I'd like one shelf that works in two places in the robot's torso. The lower one carries a 5.5 kg battery with a base of 140 x 105 mm. The 105 mm run front to back: the battery goes in through an opening in the back wall, and stands out there 15 mm past the shelf. The upper one carries the power board.

The shelf spans the front and back walls, whose inner faces are 92 mm apart. Datum is its centre. Each wall has 4.5 mm holes at 60 mm left and right, and these four places are also where the shelf ties the walls together. Cables run down close beside it, from 74 mm off centre outward. The power board has six 3.2 mm holes: at -65, 0 and 65 mm across, and 27 mm to the front and back.

Allow for three times the battery's weight when the robot steps hard. It's dry inside. 100 a year, counting both places.

The load is small: 5.5 × 9.81 × 3 = 162 N on four screws. What sets the thickness is the fixing in the edge. An M4 thread in an 8 mm plate has 2 mm of metal above and below, and I wouldn't go thinner. The threads are 10 mm deep.

So the shelf is 144 x 92 x 8 mm, milled from 7075 plate in three set-ups: one flat, and one for each threaded edge. Milling makes the two long edges parallel, and they set the distance between the walls. At 72 mm from centre, the ends just clear the cables.

A window of 112 x 40 mm takes out about 100 g, a third of the piece. The battery still bears on the frame round it.

The six M3 threads for the power board go into both shelves. The lower one doesn't need them, but one part number is worth six idle holes.

The model, in OpenSCAD:

```openscad
// Shelf. One carries the battery, the other the power board. The origin is the middle of its underside.

$fn = 96;

eps = 0.01;
EDGE_DEEP = 10;  // tapped holes in a plate's edge: the tap's lead runs on past the screw
TORSO_Y = 46;
SHELF_LUGS = [-60, 60];
SHELF_T = 8;
POWER_HOLES = [for (x = [-65, 0, 65], y = [-27, 27]) [x, y]];


module oblong(u0, u1, v0, v1, radius) {
    offset(r = radius) offset(delta = -radius)
        translate([u0, v0]) square([u1 - u0, v1 - v0]);
}

// Tapped holes in a cross plate's front and rear edges.
module edge_holes(lugs, half, z, m) {
    for (s = [-1, 1], x = lugs)
        translate([x, s * half, z])
            rotate([s * 90, 0, 0])
                translate([0, 0, -eps])
                    cylinder(d = m, h = EDGE_DEEP + eps);
}


difference() {
    linear_extrude(SHELF_T)
        difference() {
            oblong(-72, 72, -TORSO_Y, TORSO_Y, 3);
            oblong(-56, 56, -20, 20, 10);
            for (p = POWER_HOLES)
                translate(p) circle(d = 3);
        }
    edge_holes(SHELF_LUGS, TORSO_Y, SHELF_T / 2, 4);
}
```
